Design the toothed pulley that turns the screw nut of a robot's lift axis, at a ratio of 10 to 9 from a motor pulley with 36 teeth, by an HTD 5M belt 9 mm wide. The nut's lower end is 43.5 across, with six M4 threads, 10 deep, on a 33 circle, and a 20 mm shaft runs through it. Measured from that end face, the belt runs from 5 below to 4 above, the nut's fixed bearing begins 7 above, and the screw heads of another pulley turn 22 below. The nut gives 800 N at a lead of 20 mm and reverses several times a second, so inertia counts; 3,000 a year are wanted.

Ten to nine from 36 teeth makes 40, 62.5 mm over the tips. The belt straddles the end of the nut, so the pulley has to slip over it. A recess 5 mm deep fits the nut's 43.5 mm outside and centres the pulley, and six M4 screws go up through the remaining 6 mm web. The bore is 22 mm, which clears the shaft by 1 mm all round.

The torque is only 800 × 0.02 / 2π = 2.5 N m, a belt pull of 80 N. Inertia matters more. In 7075 aluminium the pulley acts on the lift like an extra 3.3 kg; steel would make it 9.3.

It is turned from a sawn blank and its teeth are milled straight through, then anodised against wear. The toothed face is 11 mm wide, 1 mm more than the belt on each side. It has no flanges: the motor pulley can guide the belt.

The model, in CadQuery:

```python
"""Screw pulley."""

import math
import cadquery as cq

CLEAR = {3: 3.4, 4: 4.5, 5: 5.5, 6: 6.6, 8: 9}
LEAD_IN = 0.5
SLIP = 0.02
SHAFT_D = 20
NUT_D = 43.5
NUT_PULLEY_PCD = 33
SCREW_NUT_BOTTOM = 297
BELT_PITCH = 5
PITCH_LINE = 0.57
GROOVE_DEPTH = 2.2
GROOVE_R = 1.6
TOOTH_R = 0.45
FLANK_ANGLE = 6
BELT_PLAY = 1
MODULE = BELT_PITCH / math.pi
LIFT_TEETH = (36, 40)
NARROW_BELT = 9
LIFT_Z = 291
NARROW_PULLEY = NARROW_BELT + 2 * BELT_PLAY
NUT_PULLEY_BORE = SHAFT_D + 2
SCREW_PULLEY = (LIFT_TEETH[1], NARROW_PULLEY, LIFT_Z + NARROW_PULLEY - SCREW_NUT_BOTTOM)


def tip_r(teeth):
    return MODULE * teeth / 2 - PITCH_LINE


def groove_side(teeth):
    """The middle of a groove's round floor, and four points up its side: the flank's foot and head, and the middle and end of the tooth's round. The groove opens toward +X."""
    middle, a, reach = tip_r(teeth) - GROOVE_DEPTH + GROOVE_R, math.radians(FLANK_ANGLE), tip_r(teeth) - TOOTH_R + 0.01
    along, across = cq.Vector(math.cos(a), math.sin(a)), cq.Vector(-math.sin(a), math.cos(a))
    foot = cq.Vector(middle, 0) + across * GROOVE_R
    beside = foot + across * TOOTH_R
    centre = beside + along * (math.sqrt(reach ** 2 - beside.dot(across) ** 2) - beside.dot(along))
    out = centre.normalized()
    return middle, foot, *(centre + way.normalized() * TOOTH_R for way in (across * -1, out - across, out))


def grooves(teeth, width):
    """HTD 5M grooves with rounded tooth tips; a tooth stands on +X."""
    middle, *side = groove_side(teeth)
    left, right = ([(p.x, s * p.y) for p in (*side, side[-1] + cq.Vector(1, 0))] for s in (1, -1))
    groove = (
        cq.Workplane("XY")
        .moveTo(*right[0])
        .threePointArc((middle - GROOVE_R, 0), left[0])
        .lineTo(*left[1])
        .threePointArc(left[2], left[3])
        .lineTo(*left[4])
        .lineTo(*right[4])
        .lineTo(*right[3])
        .threePointArc(right[2], right[1])
        .close()
        .extrude(width)
        .val()
    )
    return (
        cq.Workplane("XY")
        .polarArray(0, 180 / teeth, 360, teeth)
        .eachpoint(lambda loc: groove.moved(loc))
    )


def make_nut_pulley(teeth, width, recess):
    """Sits over the lower end of a rotary nut. Drawn upside down: the recess opens downward here, and its rim, z = 0, comes to lie 5 mm above the nut's end face."""
    bore, pilot = NUT_PULLEY_BORE / 2, (NUT_D + SLIP) / 2
    body = (
        cq.Workplane("XZ")
        .polyline([(pilot, recess), (pilot, LEAD_IN), (pilot + LEAD_IN, 0), (tip_r(teeth), 0), (tip_r(teeth), width), (bore, width), (bore, recess)])
        .close()
        .revolve(360, (0, 0), (0, 1))
    )
    screws = (
        cq.Workplane("XY")
        .polarArray(NUT_PULLEY_PCD / 2, 0, 360, 6)
        .circle(CLEAR[4] / 2)
        .extrude(width)
    )
    return body.cut(screws).cut(grooves(teeth, width))


result = make_nut_pulley(*SCREW_PULLEY)
```
